Tools hang on a robot's quick coupler by two bars. A hydraulic carrier pushes this part under the rear bar, which locks the tool and takes out all play. If it slips, the tool comes loose.

Datum: the bar's centre when locked, x toward the carrier, y up.
- Bar: 30 mm diameter.
- A fixed slideway lies below, its top at y = −39.05, from x = −33 to 13.
- Carrier: its face is at x = 18 when locked, with M8 threads at y = −28, 21 mm either side of the middle. It withdraws by 84 mm, and the bar must then be free.
- 4 mm of further travel must take up 0.5 mm of wear.
- The carrier pushes with 4.8 kN. The lock must hold if the oil pressure is lost.
- The tool can load the bar with 18 kN.
- The coupler's sides are 176 mm apart.

150 a year, working in grit.

The slope decides everything. At 8°, the spare 4 mm of travel lifts the bar by 4 × tan 8° = 0.56 mm, enough for the wear. The wedge also stays put without oil as long as friction on each face is above tan 4° = 0.07, which steel on steel normally exceeds.

It is 160 mm wide, 8 mm clear of each side, to spread the load: 18 kN is then about 113 N/mm, and the round bar presses on it with some 520 MPa. I mill it from 42CrMo4 and harden it, so that the cheaper bar wears first.

The sole lies at y = −39, with 0.05 mm to the slideway. The wedge is 30 mm long and its tip stands 12 mm past the bar's centre when locked. Withdrawn, the tip is at x = 72, well clear. It is then also 59 mm off the slideway, and has to get back onto it with only 0.05 mm to spare. A sharp lower edge at the tip would catch on the slideway's end, so a 2 mm × 45° chamfer over the full width leads the wedge on.

Two M8 × 35 screws pass through it into the carrier. Their heads sink in 14 mm recesses, 9 mm deep, so they can't catch the bar.

The model, in CadQuery:

```python
"""Lock wedge. x and y point as in the brief, but the bar's centre lies at (-107, -154), not at the origin; z = 0 is the middle of the width."""

import math
import cadquery as cq

CLEAR = {3: 3.2, 4: 4.5, 5: 5.5, 6: 6.6, 8: 9, 10: 11, 12: 13.5, 16: 17.5, 22: 23, 26: 27}
REAR_BAR = (-107, -154)
BAR_D = 30
WEDGE_TIP, WEDGE_HALF, WEDGE_SOLE, WEDGE_TAPER = -119, 80, -193, 8  # the wedge drives in between the rear bar and the slideway
WEDGE_SCREWS, WEDGE_RECESS = [(21, -182), (-21, -182)], (14, 9)
WEDGE_LEAD = 2  # the chamfer under the tip, which leads the wedge back onto the slideway
CARRIER_BACK = -89


def roof(x):
    """The height of the wedge's sloping roof, which touches the underside of the rear bar."""
    taper = math.radians(WEDGE_TAPER)
    return REAR_BAR[1] - BAR_D / 2 / math.cos(taper) + (x - REAR_BAR[0]) * math.tan(taper)


TIP_FACE = cq.Plane(origin=(WEDGE_TIP, 0, 0), xDir=(0, 0, 1), normal=(-1, 0, 0))  # a section across X, with Y up

wedge = (
    cq.Workplane("XY")
    .polyline([
        (WEDGE_TIP + WEDGE_LEAD, WEDGE_SOLE),
        (CARRIER_BACK, WEDGE_SOLE),
        (CARRIER_BACK, roof(CARRIER_BACK)),
        (WEDGE_TIP, roof(WEDGE_TIP)),
        (WEDGE_TIP, WEDGE_SOLE + WEDGE_LEAD),
    ])
    .close()
    .extrude(WEDGE_HALF, both=True)
    .copyWorkplane(cq.Workplane(TIP_FACE))
    .pushPoints(WEDGE_SCREWS)
    .cboreHole(CLEAR[8], *WEDGE_RECESS)
)

result = wedge
```
